- Visible left flank of a hospital robot, in front of a drive wheel.
- Datum: the floor beside the wheel's axle; the cover's outer face lies flush with its neighbours.
- End covers: their edges stand 218.3 mm ahead of the axle and 218.3 mm behind it. The seams should be hairlines, and the lower edge lines up with theirs at 42 mm.
- Above: a floor plate, underside at 200 mm.
- Inside: two aluminium ledges, 13 mm deep, are bonded on along the whole length, at 46.5 to 52.5 and 194 to 200 mm up. The lower one is held by two screws in rubber grommets, 190 mm ahead of the axle and 190 mm behind it.
- The turning hub comes within 15.5 mm of the cover's inner face, and within 2.5 mm of the lower ledge.
- A light strip is stuck outside, 75 to 87 mm up; its 3 mm lead goes inward near the rear end.
- Kick: 200 N.
- Daily disinfectant; 100 a year.

A kick must not press the cover onto the hub. Between the ledges 141 mm are free. If a strip 150 mm wide carries the 200 N, 4 mm of ABS gives way by 200 × 141³ / (48 × 2,200 × 800) = 6.6 mm, less than half of the 15.5 mm. A 3 mm sheet would give about 15.7 mm of its 16.5 mm and all but touch.

A kick on the lower ledge does reach the hub as long as this ledge is aluminium. Over the 380 mm between its screws it bends by 200 × 380³ / (48 × 69,000 × 1,099) = 3.0 mm, and only 2.5 mm are free. The ledges' designer is therefore asked to make the lower one of zinc-plated steel in the same size, 13 × 6 mm: that bends 1.0 mm, and the grommets' rubber, 1 mm thick, adds less than 1 mm, so at least 0.5 mm stays free. The cover is the same for either metal, but it must not be fitted to a robot before the lower ledge is steel.

ABS is tough enough for knocks, bonds well and takes paint. How that paint stands up to the disinfectant has to be tested.

The face is flat, so the cover is simply cut from sheet, with no tool and no bend. It measures 435.4 × 158 mm: 0.6 mm remains at each seam, and the top edge meets the floor plate's underside.

There are no screw holes, because the ledges take the screws, and a plain face is easy to wipe. The one 5 mm hole, 206 mm behind the axle and 81 mm up, passes the light's lead and is hidden by the strip.

CAD program (build123d, mm):

```python
"""Side cover. The origin is on the floor under the axle, in the robot's middle, 275 mm inside the cover's outer face; x points outward, y to the rear, z up."""

from build123d import *

WIDTH = 550
HEM_Z = 42
RIM_Z = 204
SIDE_X = WIDTH / 2
SEAM_Y, SEAM_GAP = 218, 0.6
COVER_T = 4
FLOOR_T = 4
FLOOR_Z = RIM_Z - FLOOR_T
BAND_Z = 75
BAND_H = 12
LEAD_HOLE = 5
SIDE_LEAD_Y = 206
BAND_LEAD_Z = BAND_Z + BAND_H / 2
UPWARD = (Align.CENTER, Align.MIN)

with BuildPart() as cover:
    with BuildSketch(Plane.YZ.offset(SIDE_X)):
        with Locations((0, HEM_Z)):
            Rectangle(2 * SEAM_Y - SEAM_GAP, FLOOR_Z - HEM_Z, align=UPWARD)
        with Locations((SIDE_LEAD_Y, BAND_LEAD_Z)):
            Circle(LEAD_HOLE / 2, mode=Mode.SUBTRACT)
    extrude(amount=-COVER_T)

result = cover.part
```
